Twenty-four capped tubes spin at 15,000 rpm under this lid, which users press on and pull off by hand many times a day. Heights are in millimetres from the underside of the rotor's hub.

- Seat: a ring-shaped shelf in the rotor at height 37.5, from radius 60.1 outward.
- Rotor lip: bore 126.4, flared above height 41, top at 42.5. Below height 40.3 a groove widens at 45° to 128.4.
- Tube caps reach radius 60.4 and height 40.
- Rotor nut: 26 across up to height 35, then 16 across up to 50.
- The case lid closes at height 65.
- It must hold by itself at full speed, without a screw.
- Users want to see the tubes through it.
- It is washed, wiped with 70 % ethanol and autoclaved at 121 °C.
- We build 3,000 rotors a year, each with one lid.

Clear polysulfone lets the tubes be seen and stays stiff in steam at 121 °C. At 63 mm radius, spin stresses a plain ring to 1,240 × (0.063 × 1,571)² = 12 MPa, about a sixth of the plastic's yield. The lid is injection moulded and gated in the middle, so no knit line crosses that stress.

Three barbs, 8 mm wide, reach 0.5 mm past the lip's bore and snap into the groove. They point outward, so spin presses them home. The skirt behind them is only 1.3 mm thick, so it can bend as they pass. Pulling the lid off is estimated at 46 N, a lot for fingers and still to be tested.

The 28 mm knob stands in a well, which gives fingers 13 mm to grip while its top stays 5 mm below the case lid. It is hollow and clears the nut by 4.5 mm all round. The top has no hole, so the air whirling beneath draws the lid down.

The model, in CadQuery:

```python
"""Rotor lid. Barbs on the thin skirt snap outward into the rotor's lip, so spin presses them home; they are drawn unbent, SNAP_PRESS into the groove's ramp.
The middle is closed and the rim leaks, so the air that turns with it draws it down."""

import cadquery as cq

LIP_BORE = 63.2
CATCH_Z = 40.3
CAP_Z = 37.5
CAP_T = 1.5
CAP_R = 63
CAP_SKIRT = 1.3
CAP_TOP = 55.5
KNOB_R, KNOB_Z, KNOB_TOP, KNOB_WELL = 14, 47, 60, (28, 36)
BARBS, BARB_W, SNAP, SNAP_PRESS = 3, 8, 0.5, 0.2


def turned(points, rounds=()):
    """A half section (r, z) revolved about z."""
    half = cq.Sketch().polygon([*points, points[0]])
    for corner, radius in rounds:
        nearest = cq.selectors.NearestToPointSelector((*points[corner], 0))
        half = half.reset().vertices(nearest).fillet(radius)
    return cq.Workplane("XZ").placeSketch(half.reset()).revolve(360, (0, 0, 0), (0, 1, 0))


ramp = lambda r: (r, CATCH_Z + LIP_BORE + SNAP_PRESS - r)
crest, inner, knob, (floor, brim) = ramp(LIP_BORE + SNAP), CAP_R - CAP_SKIRT - 0.1, KNOB_R - CAP_T, KNOB_WELL
barbs = turned(
    [(CAP_R - 0.5, CAP_Z), (CAP_R - 0.1, CAP_Z), (crest[0], crest[1] - 0.6), crest, ramp(CAP_R - 0.5)]
).intersect(
    cq.Workplane("XY").polarArray(CAP_R, 0, 360, BARBS).rect(5, BARB_W).extrude(CAP_TOP)
)
lid = turned(
    [(0, KNOB_TOP - CAP_T), (knob, KNOB_TOP - CAP_T), (knob + 0.2, KNOB_Z - CAP_T), (floor + 0.6, KNOB_Z - CAP_T), (brim + 0.6, CAP_TOP - CAP_T),
     (inner - 0.2, CAP_TOP - CAP_T), (inner, CAP_Z), (CAP_R - 0.1, CAP_Z), (CAP_R, crest[1] - 0.3), (CAP_R - 0.2, CAP_TOP), (brim, CAP_TOP), (floor, KNOB_Z),
     (KNOB_R + 0.2, KNOB_Z), (KNOB_R, KNOB_TOP), (0, KNOB_TOP)],
    rounds=[(1, 0.8), (2, 2.5), (3, 5.5), (4, 4), (5, 1.5), (9, 2.8), (10, 5.5), (11, 4), (12, 1), (13, 2.3)],
).union(barbs)

result = lid
```
